A drone's flight electronics ride on one floating plate, so that rotor vibration at 88 Hz doesn't reach the sensors. Datum: plate centre.

- Four gel mounts below, M3, at (±64, ±52).
- Four M3 standoffs above, at (±33, ±40), carry a compass shelf.
- Two circuit boards, 54 × 72, centred at x = ±68; M3 holes ±23 in x and ±32 in y from their centres.
- Taped on: a 46 × 62 autopilot at the centre; three 22 × 30 regulators at y = −73, x = −26, 0 and 26; two 32 × 24 radios at (±19, 74); a 20 × 22 receiver at (49, −69).
- Plugged leads pass down on both sides of the autopilot and between it and the regulators. Their plugs are up to 24 long and 6.4 thick.
- The hood leaves a radius of 115 mm.
- Solder joints face the plate. It must not disturb compasses.

Thirty a year.

Facing solder joints and sitting under compasses, the plate should be insulating and non-magnetic. Phenolic laminate, 2 mm thick, is both, and thirty a year are simply routed.

The boards reach x = ±95 and the regulators y = −88, but the receiver's corner at (59, −80) comes nearest the edge. An octagon 200 mm across its flats holds them all, that corner by 1.7 mm. With 8 mm corner radii its corners stay within 108 mm of the centre, so at rest it clears the hood by 7 mm, which is its room to sway on the mounts.

Three slots, 60 × 7 mm, take the leads: one along each side of the autopilot at x = ±34.5, and one at y = −50, between it and the regulators. They lie in the gaps between units, so no lead is trapped under a case. A 32 × 48 mm window under each board saves about 4 g. All sixteen screw holes are 3.4 mm, clear for M3.

CAD program (CadQuery, mm):

```python
"""Deck."""

import math

import cadquery as cq

CLEAR = {2: 2.2, 2.5: 2.9, 3: 3.4, 4: 4.5}
FIRST_ARM = 22.5
PLATE_T = 2
DECK_FLAT = 100
DAMPERS = [(sx * 64, sy * 52) for sx in (1, -1) for sy in (1, -1)]
DECK_SLOT_X, DECK_SLOT_Y, DECK_SLOT_L, DECK_SLOT_W = 34.5, -50, 60, 7
CARD_X = 68
CARD_HOLES = [(sx * 23, sy * 32) for sx in (1, -1) for sy in (1, -1)]
DECK_POSTS = [(sx * 33, sy * 40) for sx in (1, -1) for sy in (1, -1)]
CARD_POSTS = [(s * CARD_X + x, y) for s in (1, -1) for x, y in CARD_HOLES]

plan = (
    cq.Workplane("XY")
    .polygon(8, 2 * DECK_FLAT / math.cos(math.pi / 8))
    .extrude(PLATE_T)
    .edges("|Z")
    .fillet(8)
    .rotate((0, 0, 0), (0, 0, 1), FIRST_ARM)
)

side_slots = (
    cq.Workplane("XY")
    .pushPoints([(-DECK_SLOT_X, 0), (DECK_SLOT_X, 0)])
    .slot2D(DECK_SLOT_L, DECK_SLOT_W, 90)
    .extrude(PLATE_T)
)
cross_slot = (
    cq.Workplane("XY")
    .center(0, DECK_SLOT_Y)
    .slot2D(DECK_SLOT_L, DECK_SLOT_W)
    .extrude(PLATE_T)
)
card_windows = (
    cq.Workplane("XY")
    .pushPoints([(-CARD_X, 0), (CARD_X, 0)])
    .rect(32, 48)
    .extrude(PLATE_T)
    .edges("|Z")
    .fillet(6)
)

deck = (
    plan.cut(side_slots)
    .cut(cross_slot)
    .cut(card_windows)
    .faces(">Z")
    .workplane(origin=(0, 0, 0))
    .pushPoints(DECK_POSTS + DAMPERS + CARD_POSTS)
    .hole(CLEAR[3])
)

result = deck
```
